- Sliding carrier of one gripper jaw. Heights run from the housing's jaw-side face, plus inward; lengths from the seat's middle.
- T-slot, 137 mm long: neck 16 mm, tee 28 × 9 mm from +13 to +22, less 0.03 mm of hard coating. Travel is 40 mm, with the driver centred in the slot at mid-stroke.
- Driver on an axis 2 mm toward closing: 14 mm head seated at −2, M12 × 1 thread from 0 to +9, 9.99 mm shank beyond.
- Outer jaw: 38 × 40 mm seat at −7, four M6 on 28 × 28 mm, two 3 mm dowels 28 mm apart across the slot.
- A fixed cover strip, 20 × 0.1 mm, passes through lengthwise at −3.95.
- Loads: 770 N grip at −58 and 1,100 N along the fingers, both 27.5 mm to one side; 2,560 N from the driver at worst.
- Greased; chips outside. 1,000 yearly.

Grip far outside the slot tilts this part, so it is as long as the slot allows: 137 − 40 leaves 97 mm, and the slide is 96 mm. It is centred on the driver, not on the seat, to use both ends equally.

It is 16MnCr5, milled, case-hardened and ground to its own slot with 0.04 mm of play. The ends have 0.6 mm lead-ins, and the long edges are broken to clear the slot's corners. 

Outside the housing a 6.6 mm thick plate carries the outer jaw. A T-shaped channel, 20.6 mm wide at the strip and 16 mm at its mouth, lets the strip through, and funnels at both ends guide it in. The dowel holes keep 2.2 mm of wall beside it.

The driver's head sinks into the channel's roof. Beyond the thread, a 10 H6 bore 7 mm long holds the shank, so that bending stays out of the thread. The neck leaves 1.8 mm beside that thread.

CAD program (CadQuery, mm):

```python
"""Base jaw."""

from math import radians, tan
import cadquery as cq

LEAD_IN = 0.3
HARD_COAT = 0.03  # hard anodising: half grows outward, so a bore or slot closes by this much
STROKE = 40
NECK_W, TEE_W, TEE_LOW, TEE_HIGH = 16, 28, 13, 22  # as milled
GUIDE_PLAY, NECK_PLAY, GUIDE_LEAD = 0.04, 0.4, 0.6  # play in the anodised slot
TIGHT = 0.02
CLOSED_X = 18
JAW_W = 40
JAW_TOP = -0.4
SEAT_Z = -7
SEAT_L, SEAT_PLAY, JAW_PITCH = 38, 0.1, 28
JAW_SCREWS = [(a * JAW_PITCH / 2, b * JAW_PITCH / 2) for a, b in ((-1, -1), (1, -1), (1, 1), (-1, 1))]
JAW_DOWELS = [(0, -JAW_PITCH / 2), (0, JAW_PITCH / 2)]
JAW_DOWEL_D = 3
JAW_THREAD_D, JAW_THREAD_LENGTH = 6, JAW_TOP - SEAT_Z
CHANNEL_W, CHANNEL_Z, BRIDGE_Z = 20.6, -5, -3.8  # the strip's way through the two jaws
CHANNEL_MOUTH = 16  # leaves half a diameter of wall beside the M6 threads
FUNNEL_R, FUNNEL_ANGLE = 1.6, 30  # leads the strip into each end of the channel
FUNNEL_Z, FUNNEL_Y = (BRIDGE_Z + CHANNEL_Z) / 2, (CHANNEL_W - BRIDGE_Z + CHANNEL_Z) / 2
FUNNEL_DEPTH = FUNNEL_R / tan(radians(FUNNEL_ANGLE))
BASE_L, NECK_LOW, SLIDE_EDGE = 96, 0.6, 0.4
SLIDE_W = TEE_W - HARD_COAT - GUIDE_PLAY
SLIDE_LOW, SLIDE_HIGH = TEE_LOW + (HARD_COAT + GUIDE_PLAY) / 2, TEE_HIGH - (HARD_COAT + GUIDE_PLAY) / 2
DRIVER_X = STROKE / 2 - CLOSED_X
DRIVER_SEAT_D = 14.2
DRIVER_SEAT_Z = -2
DRIVER_THREAD_D, DRIVER_THREAD_LENGTH = 12, 15  # length: to the tap's tip
DRIVER_CORE_D, DRIVER_CORE_DEPTH = 11, 17  # the tap drill's
DRIVER_D = 10
ON_BASE = (True, True, False)


def slide_outline():
    """Section (y, z) of a base jaw's slide."""
    neck = (NECK_W - NECK_PLAY) / 2
    half = [(neck, NECK_LOW), (neck, SLIDE_LOW), (SLIDE_W / 2, SLIDE_LOW), (SLIDE_W / 2, SLIDE_HIGH)]
    return half + [(-y, z) for y, z in reversed(half)]


# T-section slide, with lead-ins round both ends and its long edges clear of the slot's corners
jaw = (
    cq.Workplane("YZ", origin=(DRIVER_X, 0, 0))
    .polyline(slide_outline())
    .close()
    .extrude(BASE_L / 2, both=True)
    .faces("<X or >X")
    .edges()
    .chamfer(GUIDE_LEAD)
)
jaw = jaw.cut(
    cq.Workplane("YZ", origin=(0, 0, (SLIDE_LOW + SLIDE_HIGH) / 2))
    .rarray(SLIDE_W, SLIDE_HIGH - SLIDE_LOW, 2, 2)
    .polygon(4, 2 * SLIDE_EDGE)
    .extrude(BASE_L, both=True)
)

# Seat outside the housing, with a T-shaped channel for the strip
neck = cq.Workplane("XY", origin=(0, 0, JAW_TOP)).box(
    SEAT_L - SEAT_PLAY, NECK_W - NECK_PLAY, TEE_LOW, centered=ON_BASE
)
seat = (
    cq.Workplane("XY", origin=(0, 0, SEAT_Z))
    .box(SEAT_L - SEAT_PLAY, JAW_W, JAW_TOP - SEAT_Z, centered=ON_BASE)
    .faces("<Z")
    .edges("|Y")
    .chamfer(2 * LEAD_IN)
)
jaw = jaw.union(neck).union(seat)
jaw = jaw.cut(
    cq.Workplane("XY", origin=(0, 0, SEAT_Z)).box(BASE_L, CHANNEL_MOUTH, BRIDGE_Z - SEAT_Z, centered=ON_BASE)
)
jaw = jaw.cut(
    cq.Workplane("XY", origin=(0, 0, CHANNEL_Z)).box(BASE_L, CHANNEL_W, BRIDGE_Z - CHANNEL_Z, centered=ON_BASE)
)
for end in (-1, 1):
    mouth = cq.Plane(origin=(end * (SEAT_L - SEAT_PLAY) / 2, 0, FUNNEL_Z), xDir=(0, 1, 0), normal=(-end, 0, 0))
    jaw = jaw.cut(
        cq.Workplane(mouth)
        .slot2D(2 * FUNNEL_Y + 2 * FUNNEL_R, 2 * FUNNEL_R)
        .extrude(0.8 * FUNNEL_DEPTH, taper=FUNNEL_ANGLE)
    )
jaw = (
    jaw.faces("<Z")
    .workplane(origin=(0, 0, SEAT_Z))
    .pushPoints(JAW_SCREWS)
    .hole(JAW_THREAD_D, JAW_THREAD_LENGTH)
    .pushPoints(JAW_DOWELS)
    .cskHole(JAW_DOWEL_D - TIGHT, JAW_DOWEL_D - TIGHT + 2 * LEAD_IN, 90, JAW_TOP - SEAT_Z)
)

# The driver's seat, thread and ground bore
for d, z, depth in (
    (DRIVER_SEAT_D, BRIDGE_Z, DRIVER_SEAT_Z - BRIDGE_Z),
    (DRIVER_THREAD_D, DRIVER_SEAT_Z, DRIVER_THREAD_LENGTH),
    (DRIVER_CORE_D, DRIVER_SEAT_Z, DRIVER_CORE_DEPTH),
    (DRIVER_D, DRIVER_SEAT_Z, TEE_HIGH - DRIVER_SEAT_Z),
):
    jaw = jaw.cut(cq.Workplane("XY", origin=(DRIVER_X, 0, z)).circle(d / 2).extrude(depth))

result = jaw
```
